To set a robotic mower's cutting height, this part hangs the 1.3 kg blade motor from a lift screw and slides 40 mm along two 8 mm rods, the left one fixed, the right one free to shift 0.4 mm either way in x. From the motor's axis at its top face (x left, y back, z up, mm), the motor is 75 across with four M4 threads on a 67.5 circle at 45°, and its 6 mm cable leaves rearward at z −5; the rods stand at (±52, −26); the screw's nut, at (0, −52), has a 10.2 barrel, a 22 flange and four M3 threads on a 16 circle; and a 6 mm magnet faces up at (−36, 0). Room runs from z −11 to 13, but round each rod from −12 to 33 within 18 mm diameter above; the lift gives up to 120 N, the blade's unbalance turns at 2,500 rpm in wet, dusty air, and 2,000 are needed a year.

The slide must neither jam nor let the motor rock. I mould it in PA6-GF30, stiff enough when ribbed and far cheaper than a milled plate.

Pushing 26 mm away from the rods tilts the slide, so each rod gets a sleeve 43 mm long with a plastic bush at each end. Their centres are 35 mm apart, and it would lock only at a friction of 35 / (2 × 26) = 0.67. The sleeves use the extra height round the rods. Both bores can be round, since the right rod shifts to suit the distance between them.

The plate is 3.5 mm thick. A rim 19 mm deep runs round it, with ribs above and below from the sleeves toward the middle, because a flat plate would flex at blade speed. A 44 mm window cools the motor, and a notch in the rim passes its cable.

The bush seats are moulded small and reamed to 10 mm in line, since moulded bores would taper.

The model, in FreeCAD:

```python
"""Carrier. z counts from the blade's underside, so the motor's top face, the brief's datum, lies at z = 70."""

import math
import FreeCAD as App
import Part
from FreeCAD import Vector

BLADE_Y = -200
HOME_SWITCH = (-36, BLADE_Y)
MOTOR_D = 75
MOTOR_CAP_TOP = 70
MOTOR_CIRCLE = 67.5
CARRIER_PLAN, CARRIER_T, CARRIER_WINDOW = [(15, -67, 10), (62, -35, 9), (62, -18, 9), (22, 42, 24)], 3.5, 44
CARRIER_RIM_Z, CARRIER_RIB, CARRIER_CROSS_Y = (61, 80), 2.7, -34
SLEEVE_Z, SLEEVE_D, BUSH_D = (59, 102), 16, 10  # the bushes' centres lie 35 apart, and the lead screw 26 from the rods
ROD_X = 52
ROD_Y = -26
SCREW_Y = -52
NUT_CIRCLE = 16
NUT_BARREL = 10.2


def slope(degrees):
    return math.tan(math.radians(degrees))


def both(spots):
    """Each spot on the left and on the right."""
    return [(side * x, *rest) for x, *rest in spots for side in (1, -1)]


def around(radius, count, start=0):
    return [(radius * math.cos(a), radius * math.sin(a)) for a in (math.radians(start + k * 360 / count) for k in range(count))]


def rounded(corners, z, inset=0.0):
    """The wire at height z through convex corners (x, y, radius) that run anticlockwise, moved in by inset."""
    ends = []
    for k, (x, y, radius) in enumerate(corners):
        before, after = corners[k - 1], corners[(k + 1) % len(corners)]
        come = Vector(x - before[0], y - before[1], 0).normalize()
        go = Vector(after[0] - x, after[1] - y, 0).normalize()
        turn = come.getAngle(go)
        inward = Vector(-come.y - go.y, come.x + go.x, 0)
        here = Vector(x, y, z) + inward * (inset / (1 + come.dot(go)))
        r = radius - inset if radius else 0
        reach = r * math.tan(turn / 2)
        inward.normalize()
        ends.append((here - come * reach, here + inward * (r * (1 / math.cos(turn / 2) - 1)), here + go * reach, r))
    edges = []
    for k, (start, middle, end, r) in enumerate(ends):
        if r:
            edges.append(Part.Arc(start, middle, end).toShape())
        edges.append(Part.LineSegment(end, ends[(k + 1) % len(ends)][0]).toShape())
    return Part.Wire(edges)


def whole(plan):
    return [*plan, *((-x, y, r) for x, y, r in reversed(plan) if x)]


def tapered(corners, z0, z1, inset0=0.0, inset1=0.0):
    levels = sorted([(z0, inset0), (z1, inset1)])
    return Part.makeLoft([rounded(corners, z, inset) for z, inset in levels], True, True)


def peg(x, y, root, tip, d, draft=1.0):
    """An upright boss or core pin, d across at its tip and wider toward its root."""
    length = abs(tip - root)
    return Part.makeCone(d / 2 + length * slope(draft), d / 2, length, Vector(x, y, root), Vector(0, 0, math.copysign(1, tip - root)))


def pin(x, y, z0, z1, d):
    return Part.makeCylinder(d / 2, z1 - z0, Vector(x, y, z0))


def rib(x0, x1, y0, y1, root, tip, draft=0.7):
    """An upright rib of that size at its tip."""
    corners = [(x0, y0, 0), (x1, y0, 0), (x1, y1, 0), (x0, y1, 0)]
    return tapered(corners, root, tip, -abs(tip - root) * slope(draft), 0)


MOTOR_SCREWS = around(MOTOR_CIRCLE / 2, 4, 45)
NUT_SCREWS = [(x, SCREW_Y + y) for x, y in around(NUT_CIRCLE / 2, 4, 45)]
CARRIER_TOP, HOME_MAGNET = MOTOR_CAP_TOP + CARRIER_T, (HOME_SWITCH[0], HOME_SWITCH[1] - BLADE_Y)


def carrier_blank():
    """A plate with a deep rim and ribs on both sides, so that the cutter doesn't rock at the blade's speed."""
    (hem, rim), sleeves, half = CARRIER_RIM_Z, both([(ROD_X, ROD_Y)]), CARRIER_RIB / 2 - 0.1
    plan = whole(CARRIER_PLAN)

    upper = tapered(plan, MOTOR_CAP_TOP, rim, 0, 0.15)
    upper = upper.cut(tapered(plan, CARRIER_TOP, rim, CARRIER_RIB, CARRIER_RIB - 0.15))
    carrier = upper.fuse(tapered(plan, MOTOR_CAP_TOP, hem, 0, 0.15)).removeSplitter()
    carrier = carrier.cut(tapered(plan, MOTOR_CAP_TOP, hem, CARRIER_RIB, CARRIER_RIB - 0.15))

    carrier = carrier.fuse(peg(0, 0, MOTOR_CAP_TOP, rim, CARRIER_WINDOW + 2 * CARRIER_RIB)).removeSplitter()
    spokes = []
    for x, y in sleeves:
        for start, end in ((CARRIER_WINDOW / 2, rim), (MOTOR_D / 2 + 1, hem)):
            spoke = rib(start, math.hypot(x, y), -half, half, MOTOR_CAP_TOP + 1, end)
            spokes.append(spoke.rotated(Vector(0, 0, 0), Vector(0, 0, 1), math.degrees(math.atan2(y, x))))
    carrier = carrier.multiFuse(spokes).removeSplitter()
    carrier = carrier.multiFuse([
        rib(-ROD_X, ROD_X, CARRIER_CROSS_Y - half, CARRIER_CROSS_Y + half, MOTOR_CAP_TOP + 1, rim),
        rib(-ROD_X, ROD_X, -MOTOR_D / 2 - 1 - 2 * half, -MOTOR_D / 2 - 1, MOTOR_CAP_TOP + 1, hem),
    ]).removeSplitter()
    carrier = carrier.multiFuse([peg(x, y, MOTOR_CAP_TOP, end, SLEEVE_D - 0.5, 0.7) for x, y in sleeves for end in SLEEVE_Z]).removeSplitter()
    carrier = carrier.fuse(peg(*HOME_MAGNET, CARRIER_TOP - 1, rim + 1, 10)).removeSplitter()

    for hole in (pin(*HOME_MAGNET, rim - 2, rim + 1, 6.1), pin(*HOME_MAGNET, CARRIER_TOP, rim, 4.5)):
        carrier = carrier.cut(hole)
    # cools the motor; passes its cable
    for hole in (peg(0, 0, rim + 1, MOTOR_CAP_TOP, CARRIER_WINDOW), rib(-6, 6, MOTOR_D / 2, MOTOR_D, hem - 1, MOTOR_CAP_TOP, 3)):
        carrier = carrier.cut(hole)
    through = [(0, SCREW_Y, NUT_BARREL + 0.2), *((x, y, 3.3) for x, y in NUT_SCREWS), *((x, y, 4.3) for x, y in MOTOR_SCREWS)]
    for x, y, d in through:
        carrier = carrier.cut(peg(x, y, CARRIER_TOP, MOTOR_CAP_TOP, d))
    return carrier


carrier = carrier_blank()
for x, y in both([(ROD_X, ROD_Y)]):
    carrier = carrier.cut(pin(x, y, *SLEEVE_Z, BUSH_D))

result = carrier.removeSplitter()
Part.show(result)
```
